This end of a servo motor bolts to the customer's machine, holds the fixed bearing and keeps out water (IP65). Depths in mm behind the mounting face. The machine side is NEMA 23: 57.15 square, 38.1 pilot, M5 screws on a 66.68 circle. A 6000 bearing (10 x 26 x 8) sits from 3 to 11, held by a 2 mm keeper behind it, three M2 on a 34 circle. A 10 x 18 x 4 lip seal goes in front; a snap ring sweeping 16.1 across turns between 2 and 3. The stator housing starts at 7, bore 50, with a 1.2 cord O-ring. M3 x 70 tie screws at (14.5, 23.9) and quarter turns thread into a part 69.5 back; a 2 mm dowel at (14.5, -23.9) clocks the housing. The bearing carries 134 N across and 65 N inward. 3,000 a year.

Everything that must be true to the shaft is round, and the outside is a plain square, so I saw the blank from square 6061-T6 bar and turn it. Spigot and bearing seat are cut in one chucking, and the pilot is then turned from the spigot.

The spigot ends at 10.85, so the bearing stands 0.15 mm proud and the keeper grips it, not the aluminium. The seal's 18 mm seat starts at the pilot's face. Between seal and bearing a 17 mm bore clears the snap ring, and a 23 mm relief, 0.5 deep, keeps the wall off the bearing's shield.

Tie screws sit in counterbores 4.5 deep, below the mounting face. That leaves 2.5 mm under the heads and puts 5 mm of thread into the far part. The O-ring groove leaves 0.95 mm under the housing's bore for a 1.2 mm cord, a squeeze of 21%. The keeper's holes are blind, so no water gets past the seal through them.

The part in build123d (millimetres):

```python
"""Front flange. z = 0 is the mounting face and z runs toward the customer's machine, so depths behind the face are negative; x and y are as seen from the machine."""

import math
from build123d import *

FLANGE, FLANGE_T, FLANGE_R = 57.15, 7, 3.5
MOUNT_CIRCLE, MOUNT_HOLE, PILOT_D, PILOT_H = 66.68, 5.3, 38.1, 2.5  # NEMA 23; the holes take No. 10 screws, or M5 (ISO 273 fine)
LEAD_IN = 0.4
TIE_AT = (14.5, 23.9)
TIE_HOLE = 3.4
TIE_SINK_D = 6
TIE_SINK = 4.5
DOWEL_D = 2
DOWEL_DEEP = 3.8
DOWEL_AT = (TIE_AT[0], -TIE_AT[1])
TAP_DRILL = {2: 1.6, 2.5: 2.05, 3: 2.5}
STATOR_BORE = 50
SPIGOT_PLAY = 0.03
FRONT_SPIGOT = 4
O_GROOVE_W = 1.6
O_GROOVE_DEEP = 0.95
O_FROM_FACE = 1.6
SEAL_D, SEAL_W = 18, 4
FRONT_BEARING, FRONT_BEARING_AT = (10, 26, 8), 3  # 6000
SEAL_LAND_D, SHIELD_RELIEF_D, SHIELD_RELIEF = 17, 23, 0.5
KEEPER_CIRCLE = 34
KEEPER_THREAD, KEEPER_DRILL, KEEPER_PINCH = 5, 6.5, 0.15
KEEPER_AT = FRONT_BEARING_AT + FRONT_BEARING[2]


def polar(r, angle):
    return (r * math.cos(math.radians(angle)), r * math.sin(math.radians(angle)))


def circle_of(r, count, start=0):
    return [polar(r, start + 360 * k / count) for k in range(count)]


TIE_PLACES = circle_of(math.hypot(*TIE_AT), 4, math.degrees(math.atan2(TIE_AT[1], TIE_AT[0])))
MOUNT_PLACES = circle_of(MOUNT_CIRCLE / 2, 4, 45)
KEEPER_PLACES = circle_of(KEEPER_CIRCLE / 2, 3, 90)


def turned(points):
    """The half section through (radius, z) points, ready to revolve about z."""
    with BuildSketch(Plane.XZ) as half:
        with BuildLine():
            Polyline(*points, close=True)
        make_face()
    return half.sketch


def blind_hole(d, depth, thread=0, thread_depth=0):
    """A drilled hole with its 140 degree point, from z = 0 down; a thread is plain, at its major diameter."""
    mouth = [(thread / 2, 0), (thread / 2, -thread_depth), (d / 2, -thread_depth)] if thread else [(d / 2, 0)]
    with BuildPart() as hole:
        revolve(turned([(0, 0), *mouth, (d / 2, -depth), (0, -depth - d / 2 * math.tan(math.radians(20)))]), Axis.Z)
    return hole.part


def spigot_outline(bore, face, length, way):
    """(radius, z) along a spigot with its O-ring groove and lead-in, from its root at z = face."""
    r, root = (bore - SPIGOT_PLAY) / 2, bore / 2 - O_GROOVE_DEEP
    near, far = O_FROM_FACE - O_GROOVE_W / 2, O_FROM_FACE + O_GROOVE_W / 2
    steps = [(r, 0), (r, near), (root, near), (root, far), (r, far), (r, length - LEAD_IN), (r - LEAD_IN, length)]
    return [(x, face + way * s) for x, s in steps]


seal_floor, seat = PILOT_H - SEAL_W, FRONT_BEARING[1] / 2
back = KEEPER_PINCH - KEEPER_AT  # the bearing stands proud by more than its width's tolerance, so that the keeper grips it
with BuildPart() as flange:
    with BuildSketch():
        RectangleRounded(FLANGE, FLANGE, FLANGE_R)
    extrude(amount=-FLANGE_T)
    revolve(turned([(0, 0), (PILOT_D / 2, 0), (PILOT_D / 2, PILOT_H - LEAD_IN), (PILOT_D / 2 - LEAD_IN, PILOT_H), (0, PILOT_H)]), Axis.Z)
    revolve(turned([(0, -FLANGE_T), *spigot_outline(STATOR_BORE, -FLANGE_T, FRONT_SPIGOT - KEEPER_PINCH, -1), (0, back)]), Axis.Z)
    revolve(turned([
        (0, PILOT_H), (SEAL_D / 2 + LEAD_IN, PILOT_H), (SEAL_D / 2, PILOT_H - LEAD_IN), (SEAL_D / 2, seal_floor), (SEAL_LAND_D / 2, seal_floor),
        (SEAL_LAND_D / 2, SHIELD_RELIEF - FRONT_BEARING_AT), (SHIELD_RELIEF_D / 2, SHIELD_RELIEF - FRONT_BEARING_AT), (SHIELD_RELIEF_D / 2, -FRONT_BEARING_AT),
        (seat, -FRONT_BEARING_AT), (seat, back + LEAD_IN), (seat + LEAD_IN, back), (0, back)]), Axis.Z, mode=Mode.SUBTRACT)
    with Locations(*MOUNT_PLACES):
        Hole(MOUNT_HOLE / 2)
    with Locations(*TIE_PLACES):
        CounterBoreHole(TIE_HOLE / 2, TIE_SINK_D / 2, TIE_SINK)
    with Locations(*[(x, y, back) for x, y in KEEPER_PLACES]):
        add(blind_hole(TAP_DRILL[2], KEEPER_DRILL, 2, KEEPER_THREAD), rotation=(180, 0, 0), mode=Mode.SUBTRACT)
    with Locations((*DOWEL_AT, -FLANGE_T)):
        add(blind_hole(DOWEL_D, DOWEL_DEEP), rotation=(180, 0, 0), mode=Mode.SUBTRACT)

result = flange.part
```
